Twelve of these fingers above and twelve below bridge each of a breaker's six copper studs to the cell's flat stab, sharing 1600 A continuously and a 110 kA fault peak; at 144 a breaker, 86,400 are needed a year. Stud and stab are both 25 thick, the stab's end stops 13 from the stud's, and it may sit 3 high or low. Measured from the stud's end and mid-plane, a round groove of 8 diameter, 1.5 deep, crosses each stud face 40 back; a retainer at the end, free to float 2 up or down, holds the fingers in slots 5.2 wide at 6.5 pitch, whose lower edges lie 14.5 from the mid-plane, and a spring leaf on each finger's back gives 18 N at the stab. The joint is plugged and unplugged indoors.

Each finger carries 1600 / 24 = 67 A and must follow a stab that isn't level with its stud. It is blanked from 5 mm copper, since 86,400 a year repay a die, and silver-plated because oxide would spoil a joint pressed with only 18 N.

The heel is a round of 4 radius that rocks in the stud's groove, which also keeps the finger from being pulled off. The shank is 12 high, so 67 A / 60 mm² gives 1.1 A/mm². Its underside stands 2 off the stud's face: a stab 3 out of line tilts the finger about 3 in 69, which is 1.7 at the stud's end, and only the heel may touch the stud.

The rounded nose touches 29 beyond the stud's end. Free, it lies 11.7 from the mid-plane, so a level stab lifts it 0.8 against the spring; for a high or low one the retainer floats along. Beyond the nose a 43° ramp leads in a high or low stab.

The model, in OpenSCAD:

```openscad
// Cluster finger. Only its heel touches the stud; off the stab it rests in the retainer's slot.

$fn = 96;

STUD_T = 25;
CLUSTER_T = 5;
CLUSTER_H = 13;
CLUSTER_HEEL = -46;
CLUSTER_TIP = 43;
GROOVE_Y = -40;
HEEL_D = 8;
HEEL_Z = STUD_T / 2 + 2.5;
CLUSTER_FLOAT = 2;

low = STUD_T / 2 + CLUSTER_FLOAT;
top = STUD_T / 2 + 1 + CLUSTER_H;

function unit(v) = v / norm(v);
function xy(corner) = [corner[0], corner[1]];

// The points of one corner, rounded to its radius.
function turn(before, corner, after) =
    let (p = xy(corner), radius = corner[2])
    radius == 0 ? [p] :
    let (
        a = unit(xy(before) - p),
        b = unit(xy(after) - p),
        half = acos(a * b) / 2,
        centre = p + unit(a + b) * radius / sin(half),
        from = p + a * radius / tan(half) - centre,
        start = atan2(from[1], from[0]),
        sweep = sign(cross(-a, b)) * (180 - 2 * half),
        steps = ceil($fn * abs(sweep) / 360)
    )
    [for (i = [0 : steps])
        let (angle = start + sweep * i / steps)
        centre + radius * [cos(angle), sin(angle)]];

// A closed outline through corners [u, v, radius].
module outline(corners) {
    n = len(corners);
    polygon([for (i = [0 : n - 1])
        each turn(corners[(i + n - 1) % n], corners[i], corners[(i + 1) % n])]);
}

// Rounds the sharp inside corners of the sketch.
module blend(radius) {
    offset(r = -radius) offset(delta = radius) children();
}

module finger() {
    rotate([90, 0, 90])
        linear_extrude(height = CLUSTER_T, center = true)
            blend(1) {
                outline([
                    [CLUSTER_HEEL, low, 1],
                    [22, low, 6],
                    [30, low - 4, 6],
                    [CLUSTER_TIP, top - 4, 2],
                    [CLUSTER_TIP, top + 1, 2],
                    [28, top + 2, 10],
                    [12, top, 0],
                    [CLUSTER_HEEL, top, 1]
                ]);
                translate([GROOVE_Y, HEEL_Z]) circle(d = HEEL_D);
            }
}

finger();
```
